- Closes each end of a magnet rotor and gives metal that can be drilled away to balance it.
- Shaft seat: 42.06 mm js6, steel. The plate must stay tight with the rotor 80 °C warmer than at assembly.
- Rotor end face: 90 mm core with magnets on it, up to 100 across. The plate lies against both and must not short the magnets' field.
- The rotor passes through a 102 mm stator bore at assembly.
- Axial room from the rotor's end face: 3.8 mm in front, to fixed screw heads; 5.5 behind.
- Top speed 1,700 rpm.
- 12,000 a year.

The plate touches the magnet ends, so ordinary steel would short their field. Aluminium would not, but it grows more than the shaft: 42 × 11.5e-6 × 80 = 0.04 mm, more than the loosest press fit of 0.027 mm. Stainless 304 loses only about 0.017 mm and stays tight. It is also dense, so a small drilled hole removes useful mass.

I stamp a washer and then bore it to 42 H7, because a sheared edge is too rough and tapered for a press fit. A 0.5 mm chamfer on one side of the bore leads it onto the shaft.

The outside is 98 mm, which covers most of the magnets' height and clears the stator bore by 2 mm a side. At 2.5 mm thick it leaves about 1.3 mm to the screw heads in front.

The part in CadQuery (millimetres):

```python
"""Balance plate. Not magnetic; drilled at the rim, as each rotor needs it, to G2.5"""

import cadquery as cq

CORE_BORE = 42
CORE_FIT = 0.06
BALANCE_D, BALANCE_T, BALANCE_FIT = 98, 2.5, 0.06
BALANCE_BORE = CORE_BORE + CORE_FIT - BALANCE_FIT


def flat_ring(outside, bore, height):
    return cq.Workplane("XY").circle(outside / 2).circle(bore / 2).extrude(height)


plate = (
    flat_ring(BALANCE_D, BALANCE_BORE, BALANCE_T)
    .faces("<Z")
    .edges(cq.selectors.RadiusNthSelector(0))
    .chamfer(0.5)
)

result = plate
```
